This is the main beam of a parallelogram that raises a handling head by swinging from 15° below level to 24° above. It takes two 38 mm pivot tubes with axes 1,450 mm apart, each working between cheeks 100 mm apart; a cylinder pushes with up to 13 kN, nearly along the beam, on lugs whose pin lies 958 mm from the root pivot and 125 mm below the pivot line, while the tip carries 1.27 kN and 0.27 kN·m of twist. A parallel tie bar runs 100 mm vertically above, 30 mm wide and reaching 25 mm below its own axis; a 12 mm and an 8 mm hose enter at the root and leave through one side at 800 mm, and hoses are clipped on top at 300, 650, 1,020 and 1,220 mm. Indoor use, ten a year.

Twist asks for a closed section, and ten a year asks for stock: a sawn 75 × 100 × 3 mm box tube in S355, to which pivot tubes and lugs can be welded.

At full lift the two links close to 91 mm between axes. A height of 100 mm then leaves 16 mm under the tie bar. The width of 75 mm passes between the cheeks. At the lugs the tip load bends the beam with 1.27 kN × 0.492 m = 0.62 kN·m, or 22 MPa. Just rootward of them the cylinder's thrust, 125 mm below the tube's middle, bends it the other way with 13 kN × 0.125 m = 1.63 kN·m. That leaves up to 1.0 kN·m, or 35 MPa, and the thrust adds about 13 MPa of pull: 48 MPa along the underside, far below the 355 MPa at which the steel yields.

The tube runs 35 mm past each pivot, 1,520 mm in all. Holes of 38.2 mm go through both side walls, so each pivot tube is welded on both sides. A 40 mm hole in one side lets the hoses out. Four 7 mm holes on top take rivet nuts for the clips, since a 3 mm wall is too thin for a good thread.

The model, in CadQuery:

```python
"""Lift arm."""

import cadquery as cq

RIVET_HOLE = 7
EDGE_BREAK = 0.3  # on the sawn ends
SLIP = 0.4  # half of it is the play of a pivot tube in its hole
ARM_HOSE_HOLE = 40
LINK_L = 1450
BEAM_W, BEAM_H, BEAM_WALL, BEAM_END = 75, 100, 3, 35
BEAM_CLIPS, BEAM_BUNDLE_CLIPS, BEAM_CLIP_Y = (300, 650), (1020, 1220), 11  # on top, with the hoses beside the tie bar
BEAM_HOSE_X = 800
HUB_D = 38
HUB_HOLE = HUB_D + SLIP / 2


def box_bar(w, h, radius, start, end):
    return (
        cq.Workplane("YZ", origin=(start, 0, 0))
        .rect(w, h)
        .extrude(end - start)
        .edges("|X")
        .fillet(radius)
    )


def pivot_tube(w, h, wall, start, end, hubs):
    bore = box_bar(w - 2 * wall, h - 2 * wall, 0.5 * wall, start, end)
    hub_holes = (
        cq.Workplane("XZ")
        .pushPoints([(x, 0) for x in hubs])
        .circle(HUB_HOLE / 2)
        .extrude(w, both=True)
    )
    return (
        box_bar(w, h, 1.5 * wall, start, end)
        .faces("<X or >X")
        .edges()
        .chamfer(EDGE_BREAK)
        .cut(bore)
        .cut(hub_holes)
    )


clip_holes = (
    cq.Workplane("XY", origin=(0, 0, BEAM_H / 2))
    .pushPoints([(x, BEAM_CLIP_Y) for x in BEAM_CLIPS + BEAM_BUNDLE_CLIPS])
    .circle(RIVET_HOLE / 2)
    .extrude(-2 * BEAM_WALL)
)
hose_hole = (
    cq.Workplane("XZ", origin=(BEAM_HOSE_X, BEAM_W / 2, 0))
    .circle(ARM_HOSE_HOLE / 2)
    .extrude(2 * BEAM_WALL)
)

beam = (
    pivot_tube(BEAM_W, BEAM_H, BEAM_WALL, -BEAM_END, LINK_L + BEAM_END, (0, LINK_L))
    .cut(clip_holes)
    .cut(hose_hole)
)

result = beam
```
